- Seat for a guide rail and a gear rack, side by side on the front beam of a gantry bridge.
- Datum: x from the middle of the rail, y from its centre line toward the rack.
- Rail: 23 mm wide, 2,460 mm long, 41 M6 screws at 60 mm pitch. The screws reach 7 mm below the seat.
- Rack: 24 × 24 mm, back face at y = 30, tooth roots at y = 49.5, from x = -946 to 1,216. It has 18 M6 screws at 120 mm pitch about x = 135, at y = 38, reaching 7.5 mm down. Two 6 mm dowels at x = -825 and 1,095.
- Beam: welded tube; its top is flat from y = -61 to 21, its side face is at y = 30.
- Both seats must be level and parallel.
- Load: 2,450 N along the rack, 890 N pushing it toward the rail; 1,600 N down on the rail.
- Indoors, wood dust; 30 a year.

Rail and rack must stay parallel or the gear mesh changes along the travel, so one strip carries both. It is S235 flat bar, 2,440 × 70 mm and 15 mm thick, welded on before machining. Milling then removes the weld's distortion: the seats come down to 10 mm, and a shoulder 3 mm high stays between them.

The shoulder runs from y = 11.5 to 30. One flank locates the rail, the other the rack's back, and it takes the 890 N with which the pinion pushes the rack away.

Ten millimetres of seat holds the 7 and 7.5 mm of screw thread. The strip overhangs the beam's side by 20 mm and stops at y = 50, just past the tooth roots, so dust pressed out of the teeth can fall through.

Threads are cut after milling. The dowel holes are reamed through rack and strip together.

The part in CadQuery (millimetres):

```python
"""Rack strip."""

import cadquery as cq


def row(count, pitch, middle=0):
    return [middle + (k - (count - 1) / 2) * pitch for k in range(count)]


DOWEL_D = 6
RAIL_W = 23
RAIL_PITCH = 60
MODULE = 2
TEETH = 30
PINION_R = MODULE * TEETH / 2
RACK = 24
RACK_HOLE_PITCH = 120
RACK_HOLE_Y = -14
LONG_RACK = (344, 18)
TRAVEL_X = (-1010, 890)
MID_X = sum(TRAVEL_X) / 2
RAIL_Y = 290
TRAVERSE_HOLES = 41
STRIP_L = 2440
STRIP_W = 40
RACK_STRIP_W = 70
STRIP_T = 10
SHOULDER_H = 3
TRAVERSE_PINION = (135, -208)      # on the carriage
TRAVERSE_RACK = (MID_X + TRAVERSE_PINION[0], TRAVERSE_PINION[1] - PINION_R)
SHOULDER_Y = (RAIL_W / 2, RAIL_Y + TRAVERSE_RACK[1] + MODULE - RACK)


def rack_screws(count, middle=0):
    return row(count, RACK_HOLE_PITCH, middle)


def rack_dowels(count, middle=0):
    return row(2, (count - 2) * RACK_HOLE_PITCH, middle)


TRAVERSE_RAIL_HOLES = row(TRAVERSE_HOLES, RAIL_PITCH, MID_X)
TRAVERSE_RACK_HOLES, TRAVERSE_RACK_DOWELS = ([(x, TRAVERSE_RACK[1] + RACK_HOLE_Y) for x in spots(LONG_RACK[1], TRAVERSE_RACK[0])] for spots in (rack_screws, rack_dowels))

strip = (
    cq.Workplane("XY")
    .moveTo(0, (RACK_STRIP_W - STRIP_W) / 2)
    .rect(STRIP_L, RACK_STRIP_W)
    .extrude(STRIP_T)
    .copyWorkplane(cq.Workplane("XY", origin=(0, 0, STRIP_T)))
    .pushPoints([(x - MID_X, 0) for x in TRAVERSE_RAIL_HOLES] + [(x - MID_X, y + RAIL_Y) for x, y in TRAVERSE_RACK_HOLES])
    .hole(6)
    .pushPoints([(x - MID_X, y + RAIL_Y) for x, y in TRAVERSE_RACK_DOWELS])
    .hole(DOWEL_D)
    .moveTo(0, sum(SHOULDER_Y) / 2)
    .rect(STRIP_L, SHOULDER_Y[1] - SHOULDER_Y[0])      # the master rail and the rack bear on its flanks
    .extrude(SHOULDER_H)
)

result = strip
```
